- Output member of a planetary valve actuator: it carries three planets and turns the valve's stem by 90°. Heights (z) are from the mounting face, x and y from the output axis.
- Stem: 17 mm square, reaching up to z = 19, its flats along x and y at both ends of travel. Stay above z = 3.
- Housing: bush of 30 mm bore from z = 8.5, its flange's top at 34.5; an O-ring 29.5 x 2.5 below it. Damp reaches up to this ring, and the greased gears above must stay sealed (IP67).
- Three 10 mm planet pins, 120° apart on a 22.5 mm radius, and a centre shaft with an 8.04 mm end. The gears run just above z = 45.5.
- Stops: two M8 screws along x, at y = ±34.5, z = 40, tips at x = -9.25. They must catch it about 2° beyond each end of travel.
- Room: 79 mm bore; a ring gear starts at z = 46.
- Torque 125 N m.
- Yearly need: 3,000.

Socket, bearing journal, pin plate and stop are one piece, so the torque crosses no joint between pins and stem. A bar for the 77 mm sweep would lose about three quarters of its metal, so 42CrMo4 is forged, then turned, milled and broached. Nickel plating protects the end that damp reaches.

- **Hub:** 29.96 mm in the bush. The 17.02 mm socket is 19 mm deep, with a relief of 22.5 mm diameter behind it for the broach's chips. The 3.7 mm wall there sees about 35 N/mm² at 125 N m.
- **Seal:** the socket is blind. At least 3.4 mm of steel parts it from the centre shaft's hole, so damp cannot pass up into the gears. But the hub must go down through the O-ring, and a plain 1 mm chamfer at 45° can nick the ring and let damp by. So the hub starts with a smooth 20° cone, 2 mm long, from 28.5 mm diameter at the end up to 29.96 mm at z = 5, below the ring.
- **Plate:** 11 mm thick. It grips the pins over that length and covers the 8 mm height of the stop screws.
- **Lug:** 38.5 mm radius, 1 mm inside the bore. Its two faces lie 8 mm off the axis, so each stops 1.25 mm, or 1.9°, past its end of travel. The lug's tip touches first, 37.4 mm out, so 125 N m puts 125 / 0.0374 = 3.3 kN on a screw.

CAD program (OpenSCAD, mm):

```openscad
// Carrier.

$fn = 96;

RECESS = 3;
SQUARE = 17;
STEM_D = 22;
CHIP_D = 22.5;
SOCKET_RELIEF = 3;
PLANET_M = 1.25;
SUN_N = 18;
PLANET_N = 18;
ORBIT = PLANET_M * (SUN_N + PLANET_N) / 2;
PLANET_ANGLES = [0, 120, 240];
CARRIER_Z0 = 34.5;
CARRIER_Z1 = 45.5;
CARRIER_R = 31;
LUG_R = 38.5;
OUTPUT_D = 30;
LEAD_IN = 2;  // length of the smooth cone that eases the hub through its O-ring
SOCKET = 19;
STOP_X = -8;
PLANET_PIN_D = 10;

eps = 0.01;

// A shaft from z0 to z1 with a 20 degree lead-in at its foot and a chamfered top.
module shaft(d, z0, z1, lead_in, edge = 0.5) {
    r = d / 2;
    rotate_extrude()
        polygon([[0, z0], [r - lead_in * tan(20), z0], [r, z0 + lead_in],
                 [r, z1 - edge], [r - edge, z1], [0, z1]]);
}

// A square whose corners are rounded off to that diameter.
module rounded_square(across, corners) {
    intersection() {
        square(across, center = true);
        circle(d = corners);
    }
}

// As with the valve shut: one face of the lug is at a stop screw, the other a quarter turn from the second.
module carrier_outline() {
    fillet = 2.1;
    offset(r = -fillet) offset(delta = fillet) {
        intersection() {
            circle(LUG_R, $fn = 192);
            translate([STOP_X, -STOP_X - 2 * LUG_R]) square(2 * LUG_R);
        }
        circle(CARRIER_R, $fn = 192);
    }
}

module carrier() {
    floor_z = RECESS + SOCKET + SOCKET_RELIEF + 1;

    difference() {
        union() {
            shaft(OUTPUT_D - 0.04, RECESS, CARRIER_Z1, LEAD_IN, edge = 1);
            translate([0, 0, CARRIER_Z0])
                linear_extrude(CARRIER_Z1 - CARRIER_Z0) carrier_outline();
        }

        // planet pins
        for (a = PLANET_ANGLES)
            rotate([0, 0, a])
                translate([ORBIT, 0, CARRIER_Z0 - eps])
                    cylinder(d = PLANET_PIN_D, h = 20);

        // blind hole in the top
        translate([0, 0, CARRIER_Z1 - 13]) cylinder(d = 8, h = 13 + eps);

        // bore with a conical end
        rotate_extrude()
            polygon([[0, 0], [SQUARE / 2, 0], [SQUARE / 2, floor_z],
                     [0, floor_z + SQUARE / 2 * tan(20)]]);

        // chip relief above the socket
        translate([0, 0, RECESS + SOCKET]) cylinder(d = CHIP_D, h = SOCKET_RELIEF);

        // output socket
        translate([0, 0, RECESS - eps])
            linear_extrude(SOCKET + 2 * eps)
                rounded_square(SQUARE + 0.02, STEM_D + 0.3);
    }
}

carrier();
```
